72 a year of these, six to a machine, all alike. They turn the flat top of a welded 60 mm tube into a seat for a sloping rail beam.

Datum: the tube's top, under the piece's middle. The seat plane slopes 25° and passes 26 mm above the datum. On it lie slotted shims, 1 to 5 mm in all, then a beam 50 mm wide. An M10 x 45 screw comes down square to the slope, 4 mm uphill of the middle; 16.4 mm of it stick out below the beam. A 6 x 24 dowel sits 14 mm downhill of the screw, half its length in the saddle. The lowest two saddles must each take 5 kN downhill through that dowel.

The welded frame can't be machined afterwards, and it gets powder coated.

All accuracy has to be in the piece before it is welded, and the shims take up what welding moves. So I mitre S235 flat bar, face the slope on the mill, then tap and ream. S235 welds straight to the tube.

The foot is 50 x 40 mm: as wide as the beam, and short enough to leave room for a weld on a 60 mm tube. The wedge rises from about 17 to 35 mm.

With 1 to 5 mm of shims the screw reaches 15.4 to 11.4 mm into the saddle. A 17 mm thread never bottoms, and the engagement stays above one diameter. In place of the brief's 6 x 24 dowel I take a hardened 8 x 32. Its hole is 7.98 mm for a press fit and 16 mm deep; 5 kN presses on it with 5,000 / (8 × 16) = 39 MPa on average. Only two saddles per machine need it, but one drilling jig for all is simpler. Seat, thread and fit are masked for the coat.

The average doesn't settle the size, because the dowel bridges up to 5 mm of shims. Even if the beam can't tilt, the load acts 2.5 mm above the hole. A 6 x 24 dowel would press the hole's mouth with 5,000 × (4 × 12 + 6 × 2.5) / (6 × 12²) = 365 MPa, where S235 yields at 235 MPa, and bend there with 5,000 × 2.5 / 21.2 = 590 MPa. With the 8 x 32 the mouth sees 5,000 × (4 × 16 + 6 × 2.5) / (8 × 16²) = 193 MPa, and the dowel 5,000 × 2.5 / 50.3 = 249 MPa. It bends most 4 mm further down, with some 430 MPa, which hardened steel bears.

The beams have to match. I ask their designer for an 8.02 mm hole in the right beam and a cross slot of 12 x 8.05 mm in the left one, both 16 mm deep. The M8 stop thread beside that slot must end 2 mm sooner, or its drill breaks through. Over 5 mm of shims a beam holds only 11 mm of the dowel, so the mouth of its hole sees 5,000 × (4 × 11 + 6 × 2.5) / (8 × 11²) = 305 MPa, toward the screw's 14 mm hole and with 3 mm of wall between them. Whether the beam's steel bears that is for its designer to show.

The model, in FreeCAD:

```python
"""Saddle."""

import math
import FreeCAD as App
import Part
from FreeCAD import Vector

PITCH = {3: 0.5, 4: 0.7, 5: 0.8, 6: 1, 8: 1.25, 10: 1.5, 16: 2}
TAP_DRILL = {3: 2.5, 4: 3.3, 5: 4.2, 6: 5, 8: 6.8, 10: 8.5, 16: 14}
PRESS = -0.02
SLOPE = 25
SADDLE_WIDE, SADDLE_DEEP, SADDLE_HIGH, SADDLE_SCREW_U, SADDLE_THREAD = 50, 40, 26, 4, 17
SADDLE_DOWEL, SADDLE_DOWEL_U = (8, 32), -14  # from the screw; only a beam's lowest saddle is doweled to it, and takes the blow of the stops through a hardened dowel
COS, SIN = math.cos(math.radians(SLOPE)), math.sin(math.radians(SLOPE))


def bore(d, depth):
    return Part.makeCylinder(d / 2, depth, Vector(0, 0, -depth))


def tapped(d, depth):
    """A blind thread, with its core drilled three pitches deeper."""
    core = bore(TAP_DRILL[d], depth + 3 * PITCH[d])
    return bore(d, depth).fuse(core).removeSplitter()


rise = SADDLE_DEEP / 2 * SIN / COS
x = -SADDLE_WIDE / 2
wedge = Part.makePolygon([
    Vector(x, -SADDLE_DEEP / 2, 0),
    Vector(x, SADDLE_DEEP / 2, 0),
    Vector(x, SADDLE_DEEP / 2, SADDLE_HIGH + rise),
    Vector(x, -SADDLE_DEEP / 2, SADDLE_HIGH - rise),
    Vector(x, -SADDLE_DEEP / 2, 0),
])
piece = Part.Face(wedge).extrude(Vector(SADDLE_WIDE, 0, 0))

slope = App.Placement(Vector(0, 0, SADDLE_HIGH), App.Rotation(Vector(1, 0, 0), SLOPE))
screw = tapped(10, SADDLE_THREAD).translated(Vector(0, SADDLE_SCREW_U, 0))
dowel = bore(SADDLE_DOWEL[0] + PRESS, SADDLE_DOWEL[1] / 2).translated(Vector(0, SADDLE_SCREW_U + SADDLE_DOWEL_U, 0))
for hole in (screw, dowel):
    piece = piece.cut(hole.transformed(slope.toMatrix()))

result = piece
Part.show(result)
```
